Two ball bearings with 3 mm bores carry this quadcopter shaft, and it enters them from above. With z = 0 at the lower bearing's underside, they fill 0 to 2.5 and 21.8 to 24.3 mm. A plastic gear with a bore of 2.61 mm, flared to 3.2 mm over its top 0.6 mm, is pressed on from below, 6.5 mm deep, and bears on the lower inner ring. The propeller has a hexagon socket 5.12 mm across flats, whose floor rests on the shaft at z = 27.7, and a 3.22 mm bore above it, chamfered to 3.7 mm at that floor. An M3 lock nut, 4 mm high, sits on the hub at z = 39, and a spinner needs 5 mm of thread beyond it. Torque reaches 44 mN m, lift 2.1 N and speed 4,400 rpm, in damp grass at times; 200,000 shafts a year.

At 200,000 a year, turning a collar from 5.5 mm bar would waste most of the metal. I head the shaft in two blows from 3.1 mm stainless wire, roll the thread and the knurl, and grind only the 3 mm journal.

From the bottom up, each part passes through what it must. The knurled foot is 2.7 mm, so it slips through both bearings before the gear goes on. Torsion there is 16 x 44 / (π x 2.7³) = 11 MPa, which is low.

Above the upper bearing a land, 4.4 mm across and 0.3 mm high, leaves 0.3 mm of end play over the inner ring. The hexagon collar, 5 mm across flats and 2.8 mm high, drives the propeller and takes the nut's clamping force, so none of it reaches the bearings. The bare wire centres the hub, and 11 mm of M3 thread serves nut and spinner. The length is 54.5 mm.

CAD program (FreeCAD, mm):

```python
"""Rotor shaft. Its foot stands on z = 0, so the lower bearing's underside, the brief's datum, is at z = 6.5.
HUB_BOTTOM, HUB_TOP, TUBE_BOTTOM, TUBE_TOP, GEAR_Z and SHAFT_Z are heights above the floor on which the aircraft stands."""

import math

import FreeCAD as App
import Part
from FreeCAD import Vector

HUB_BOTTOM = 128.5
GEAR_FACE = 3
GEAR_HUB_DROP = 3.7
GEAR_NOSE = 0.8
GEAR_FLOOR = 1
BEARING_BORE = 3
END_PLAY = 0.3
TUBE_BOTTOM = 99
TUBE_TOP = 123.3
GEAR_Z = TUBE_BOTTOM - GEAR_NOSE - GEAR_FACE
HUB_H = 9
HUB_TOP = HUB_BOTTOM + HUB_H
WIRE_D, FOOT_D, STEP_LENGTH, SHAFT_CHAMFER = 3.1, 2.7, 0.4, 0.3
LAND_D, LAND_H, COLLAR_AF, COLLAR_D, COLLAR_H = 4.4, 0.3, 5, 5.5, 2.8
THREAD_D = 3
THREAD_PITCH = 0.5
THREAD_LENGTH = 11
NUT_H = 4
BLANK_D = THREAD_D - 0.65 * THREAD_PITCH
NUT_SEAT_H = 0.5
SPINNER_GRIP = 5
SHAFT_Z = GEAR_Z - GEAR_HUB_DROP + GEAR_FLOOR
JOURNAL, SHOULDER = TUBE_BOTTOM - SHAFT_Z, TUBE_TOP + END_PLAY - SHAFT_Z  # these three from the shaft's foot
COLLAR_TOP = SHOULDER + LAND_H + COLLAR_H
SHAFT_LENGTH = HUB_TOP + NUT_SEAT_H + NUT_H + SPINNER_GRIP - SHAFT_Z


def hexagon(across_flats, z0, z1):
    """A hexagon bar with a corner on +x."""
    r = across_flats / 2 / math.cos(math.radians(30))
    corners = [Vector(r * math.cos(math.radians(60 * i)), r * math.sin(math.radians(60 * i)), z0) for i in range(6)]
    return Part.Face(Part.makePolygon(corners + corners[:1])).extrude(Vector(0, 0, z1 - z0))


def turned(points):
    """The seam is on +y, where the hexagon has a flat, so that it splits none of the collar's corners."""
    outline = [Vector(0, r, z) for r, z in points]
    return Part.Face(Part.makePolygon(outline + outline[:1])).revolve(Vector(0, 0, 0), Vector(0, 0, 1), 360)


def shaft_outline(journal_d, collar, thread):
    """Radius and height from the foot to the tip, with these places for the collar and from the thread's blank on."""
    foot, journal, pilot_r, c, blank_z = FOOT_D / 2, journal_d / 2, WIRE_D / 2, SHAFT_CHAMFER, SHAFT_LENGTH - THREAD_LENGTH - THREAD_PITCH
    return [(0, 0), (foot - c / 2, 0), (foot, c), (foot, JOURNAL - STEP_LENGTH), (journal, JOURNAL), (journal, SHOULDER), *collar,
            (pilot_r, blank_z - STEP_LENGTH), (BLANK_D / 2, blank_z), *thread, (0, SHAFT_LENGTH)]


COLLAR = [(LAND_D / 2, SHOULDER), (LAND_D / 2, SHOULDER + LAND_H), (COLLAR_D / 2 - 0.2, SHOULDER + LAND_H), (COLLAR_D / 2, SHOULDER + LAND_H + 0.2),
          (COLLAR_D / 2, COLLAR_TOP - SHAFT_CHAMFER), (COLLAR_D / 2 - SHAFT_CHAMFER, COLLAR_TOP), (WIRE_D / 2 + 0.15, COLLAR_TOP), (WIRE_D / 2, COLLAR_TOP + 0.15)]

# a knurled foot that passes through the two MR63 bearings, their journal, a land over the upper inner ring,
# a hexagon collar that carries and drives the propeller, the propeller's pilot, and an M3 thread for nut and spinner
t, start, c = THREAD_D / 2, SHAFT_LENGTH - THREAD_LENGTH, SHAFT_CHAMFER
shaft = turned(shaft_outline(BEARING_BORE, COLLAR, [(BLANK_D / 2, start), (t, start), (t, SHAFT_LENGTH - c), (t - c, SHAFT_LENGTH)]))
shaft = shaft.common(hexagon(COLLAR_AF, 0, SHAFT_LENGTH))

result = shaft
Part.show(result)
```
